Inside a slim tower, one part should carry computer, stepper driver, network switch and router, 1.9 kg and some 50 W together, and stiffen the tower's front. 150 a year.

It goes between two posts, 20 mm square, whose inner faces are 156 apart. M4 screws come through them from outside at 500, 750 and 1,000 above the floor; they reach 5 mm past the inner face. A mast slides up and down 46 mm behind the posts' axes.

The units face forward. Each has two M4 screws, at the same height: driver at 530 and computer at 700, 118 apart; switch at 880 and router at 990, 112 apart. Nobody can hold a nut behind them. Cables rise along both sides and must be tied. The tower's closed space runs from 440 to 1,080.

A flat plate between the posts would offer the side screws only its edge, so I bend a channel: the web carries the units, and two legs lie against the posts. It is 156 wide, 50 deep and 590 high. The web's back lies 40 behind the posts' axes, which leaves 6 to the mast.

With no access for nuts, every screw needs its thread in the sheet. That decides the thickness: 4.76 gives M4 nearly seven turns, and the post screws just fill the legs. Aluminium spreads the computer's heat over the web. I choose 5052-H32 because it bends at this thickness without cracking, with an inner radius of 7.5.

The blank is laser cut and bent, and the threaded holes are drilled and tapped after that. Six holes of 5 in each leg, in pairs at three heights, take the cable ties. A hole 2 behind the post's axis would be covered by the post, which reaches 10 behind it, and no tie could pass from one hole to the other. So each pair lies at 14 and 23 behind the axes. That leaves 1.5 to the post, 4 between the holes and 2 to the bend, so they too are drilled after bending.

The model, in CadQuery:

```python
"""Electronics panel. A channel between the front posts; origin at the foot of its web's back."""

import math
import cadquery as cq

PLATE_5 = 4.76
SIDES = (1, -1)
TIE_HOLE = 5
AIR_AT = (0, 224)
POST, POSTS = 20, [(s * 88, y) for y in (12, 210) for s in SIDES]
POST_HOLE_Z = (500, 750, 1000)
PANEL_Y, PANEL_Z, PANEL_H, PANEL_X, PANEL_T, PANEL_BEND = 52, 460, 590, 78, PLATE_5, 7.5
PANEL_TIES = [(y, z) for y in (26, 35) for z in (550, 670, 790)]
UNITS = {"Converter": (110, 74, 32, (25, -66)), "Base controller": (140, 80, 30, (40, -147)), "Safety relay": (90, 45, 40, (-85, -207)),
         "Contactor": (46, 44, 58, (66, -212)), "Main fuse": (60, 26, 28, (136, -150)),
         "Computer": (106, 150, 48, (0, 700)), "Lift driver": (106, 70, 34, (0, 530)), "Network switch": (100, 60, 26, (0, 880)), "Router": (100, 64, 26, (0, 990)),
         "Air module": (64, 80, 18, AIR_AT)}
TOWER_UNITS = list(UNITS)[5:9]
UNIT_EAR = 6
UNIT_TURNS = {"Main fuse": 90}


def polar(r, angle, at=(0, 0)):
    return at[0] + r * math.cos(math.radians(angle)), at[1] + r * math.sin(math.radians(angle))


def ring_of(pcd, count, start=0, at=(0, 0)):
    return [polar(pcd / 2, start + k * 360 / count, at) for k in range(count)]


def unit_holes(name):
    return ring_of(UNITS[name][0] + 2 * UNIT_EAR, 2, UNIT_TURNS.get(name, 0), UNITS[name][3])


legs = PANEL_Y - POSTS[0][1] + POST / 2
inside = (
    cq.Workplane("XY")
    .center(0, -PANEL_T - legs)
    .rect(2 * (PANEL_X - PANEL_T), 2 * legs)
    .extrude(PANEL_H)
    .edges("|Z and >Y")
    .fillet(PANEL_BEND)
)
panel = (
    cq.Workplane("XY")
    .center(0, -legs / 2)
    .rect(2 * PANEL_X, legs)
    .extrude(PANEL_H)
    .edges("|Z and >Y")
    .fillet(PANEL_BEND + PANEL_T)
    .cut(inside)
)

unit_screws = (
    cq.Workplane("XZ")
    .pushPoints([(x, z - PANEL_Z) for name in TOWER_UNITS for x, z in unit_holes(name)])
    .circle(2)
    .extrude(PANEL_T)
)
post_screws = (
    cq.Workplane("YZ")
    .pushPoints([(POSTS[0][1] - PANEL_Y, z - PANEL_Z) for z in POST_HOLE_Z])
    .circle(2)
    .extrude(PANEL_X, both=True)
)
# for the rising cables' ties; both holes of each pair lie behind the post
ties = (
    cq.Workplane("YZ")
    .pushPoints([(y - PANEL_Y, z - PANEL_Z) for y, z in PANEL_TIES])
    .circle(TIE_HOLE / 2)
    .extrude(PANEL_X, both=True)
)

result = panel.cut(unit_screws).cut(post_screws).cut(ties)
```
